Under a mower deck, a V-belt runs just above the blades. Enclose it against grass and stones.

Datum: engine shaft axis at the deck's underside; y rearward, depth downward.
- Engine pulley: 100 mm diameter. A 44 mm hub continues down from it and must pass through. At a depth of 67 mm the hub widens to an 84 mm flange, which carries the blades.
- Generator pulley: 70 mm diameter, at y 235, sliding from 216 to 260. Its end bolt reaches a depth of 39.7 mm.
- Engine bolt heads: 18 mm diameter, at x ±71.8, y ±71.8. They stay outside the guard.
- Generator plate's nuts: M8, 15 mm across corners, under the deck at x ±96, y 206 and 270. They stay outside the guard too.
- Rear flap bolts: M6, at x ±48 and a depth of 16 mm. They come through the deck's rear wall and end at y 336.
- Fixing: M6 studs at x ±76, y 113 and 313.
- The ends of the blade bolts sweep past at a depth of 59 mm.

Water must drain out. The guard has to come off for belt changes. 500 a year.

The engine's bolt heads leave 125.6 mm between them, so the tray is 120 mm wide outside. Inside, the engine pulley has 8 mm on each side. The tray is 44 mm deep, which leaves 2.3 mm under the generator pulley's bolt and 15 mm above the blade bolts.

It is one piece of 2 mm DC01, laser cut and folded up on all four sides, so no press tool is needed. The walls meet the deck all round, but for notches 5 mm high at the flanges' ends, 2 mm long in front and 5 mm at the rear. Small reliefs at the four corners let the folds form and drain the tray.

Flanges 26 mm wide carry the four stud holes. They start at y 97, behind the engine's bolt heads, and end 2.5 mm from the generator plate's nuts. Those bolts can shift by 0.5 mm in their 9 mm holes and the guard by 0.75 mm on its studs, which leaves 1.25 mm. Flanges 28 mm wide would end only 0.5 mm from the nuts, and the play of the bolts alone can use that up. The tray ends at y 334, 2 mm short of the flap bolts. The hole for the hub is 50 mm, 3 mm clear all round: enough for running, and small enough to keep most grass out. The hub's flange does not pass it, so the hub and the blades come off before the guard.

The model, in build123d:

```python
"""Belt guard. The origin lies on the deck's top face, 4 mm above its underside and 25 mm behind the engine shaft's axis; z points up."""

import math
from build123d import *

COVER_T = 2
BEAM_T = 4
EDGE_BREAK = 0.3  # blanks too long for the tumbler are brushed on both faces before they are folded
ENGINE_Y = -25
GUARD, GUARD_Y, GUARD_TAB_Y, GUARD_STUDS = (120, 44, 26), (-80, 304), 72, (152, 200)  # the flanges, 26 wide, end 2.5 from the generator plate's nuts
BLADE_HUB = (44, 50)


def corner_arcs(points, closed):
    """For each corner (u, v, radius) the start, middle and end of its rounding, and the centre."""
    out = []
    for k, point in enumerate(points):
        here = Vector(point[:2])
        if len(point) < 3 or not point[2] or not closed and k in (0, len(points) - 1):
            out.append((here, None, here, None))
            continue
        back, on = ((Vector(points[(k + step) % len(points)][:2]) - here).normalized() for step in (-1, 1))
        half, inward = math.acos(back.dot(on)) / 2, (back + on).normalized()
        leg, centre = point[2] / math.tan(half), here + inward * point[2] / math.sin(half)
        out.append((here + back * leg, centre - inward * point[2], here + on * leg, centre))
    return out


def rounded_face(points):
    arcs, edges = corner_arcs(points, True), []
    for (start, middle, end, _), following in zip(arcs, arcs[1:] + arcs[:1]):
        if middle is not None:
            edges.append(Edge.make_three_point_arc(start, middle, end))
        if (following[0] - end).length > 1e-6:
            edges.append(Edge.make_line(end, following[0]))
    face = Face(Wire(edges))
    return face if face.normal_at().Z > 0 else -face


def parallel(line, gap):
    """An open line moved to its right by gap, with the corner radii that follow from it."""
    ways = [(Vector(b[:2]) - Vector(a[:2])).normalized() for a, b in zip(line, line[1:])]
    out = []
    for point, before, after in zip(line, ways[:1] + ways, ways + ways[-1:]):
        right = Vector(before.Y + after.Y, -before.X - after.X) / (1 + before.dot(after))
        radius = point[2] + math.copysign(gap, before.cross(after).Z) if len(point) > 2 and point[2] else 0
        out.append((point[0] + gap * right.X, point[1] + gap * right.Y, max(radius, 0)))
    return out


def Folded(line, thickness, radius=None, mode=Mode.ADD):
    """The section of a bent sheet that lies to the right of a line; bends have the inside radius given, or one thickness."""
    near = [line[0]]
    for a, b, c in zip(line, line[1:], line[2:]):
        turns_right = (b[0] - a[0]) * (c[1] - b[1]) < (b[1] - a[1]) * (c[0] - b[0])
        near.append(b if len(b) > 2 else (*b, (radius or thickness) + thickness * turns_right))
    near.append(line[-1])
    return BaseSketchObject(rounded_face(near + parallel(near, thickness)[::-1]), 0, None, mode)


def Rod(d, z0, z1, mode=Mode.ADD):
    """A cylinder of diameter d from z0 to z1."""
    return BasePartObject(Solid.make_cylinder(d / 2, abs(z1 - z0), Plane.XY.offset(min(z0, z1))), (0, 0, 0), None, mode)


def Block(xs, ys, zs, radius=0, mode=Mode.ADD):
    """A box between the limits in x, y and z, its edges along z rounded."""
    face = rounded_face([(x, y, radius) for x, y in ((xs[0], ys[0]), (xs[1], ys[0]), (xs[1], ys[1]), (xs[0], ys[1]))])
    return BasePartObject(Solid.extrude(face.translate((0, 0, zs[0])), (0, 0, zs[1] - zs[0])), (0, 0, 0), None, mode)


def both(size):
    return (-size / 2, size / 2)


def grid(across, along, x=0, y=0):
    """The corners of a rectangle about (x, y); a size of 0 leaves two."""
    return [(x + u, y + v) for u in dict.fromkeys(both(across)) for v in dict.fromkeys(both(along))]


def cut_edges(sheet, holes):
    """The edges of the outline and the cut-outs on both faces of a folded sheet, with or without those of its round holes."""
    owners = {}
    for face in sheet.faces():
        for edge in face.edges():
            owners.setdefault(edge, []).append(face)
    skin, rim = list(sheet.faces().sort_by(SortBy.AREA)[-2:]), []
    for face in skin:
        for edge in face.edges():
            other, middle = next(f for f in owners[edge] if f != face), edge @ 0.5
            if face.normal_at(middle).dot(other.normal_at(middle)) < 0.9:
                rim.append(edge)
            elif other not in skin:
                skin.append(other)
    return [edge for edge in rim if holes or not edge.is_closed]


GUARD_STUD_AT = grid(*GUARD_STUDS, 0, (GUARD_TAB_Y + GUARD_Y[1]) / 2)


def belt_guard_blank():
    """A tray that meets the deck all round, but for notches at the flanges' ends; its four corner reliefs drain it."""
    (width, depth, tab), (front, rear) = GUARD, GUARD_Y
    half, top, bend = width / 2, -BEAM_T, 2 * COVER_T
    corner, floor = bend + 1, top - depth
    with BuildPart() as guard:
        with BuildSketch(Plane.XZ.offset(-rear)):
            Folded([(half + tab, top - COVER_T), (half, top - COVER_T), (half, floor), (-half, floor), (-half, top - COVER_T), (-half - tab, top - COVER_T)], COVER_T)
        extrude(amount=rear - front)
        Block(both(2 * width), (front, GUARD_TAB_Y), (top - corner, 0), mode=Mode.SUBTRACT)
        with Locations(*grid(width - COVER_T, 0)):
            Block(both(COVER_T), (front - corner, GUARD_TAB_Y - COVER_T), (floor + corner, top))
            Block(both(COVER_T), (rear, rear + corner), (floor + corner, top - corner))
        with BuildSketch(Plane.YZ):
            Folded([(rear + corner, top), (rear + corner, floor), (front - corner, floor), (front - corner, top)], COVER_T)
        extrude(amount=half - corner, both=True)
        for y in (front - corner, rear + corner - COVER_T):
            Block(both(width - bend - 1.4), (y, y + COVER_T), (floor + corner, top))
        with Locations((0, ENGINE_Y)):
            Rod(BLADE_HUB[0] + 6, floor, top, Mode.SUBTRACT)
        with Locations(*GUARD_STUD_AT):
            Rod(7.5, top - COVER_T, top, Mode.SUBTRACT)
    return guard.part


blank = belt_guard_blank()
open_holes = False

with BuildPart() as sheet:
    add(blank)
    chamfer(cut_edges(sheet.part, open_holes), EDGE_BREAK)

result = sheet.part
```
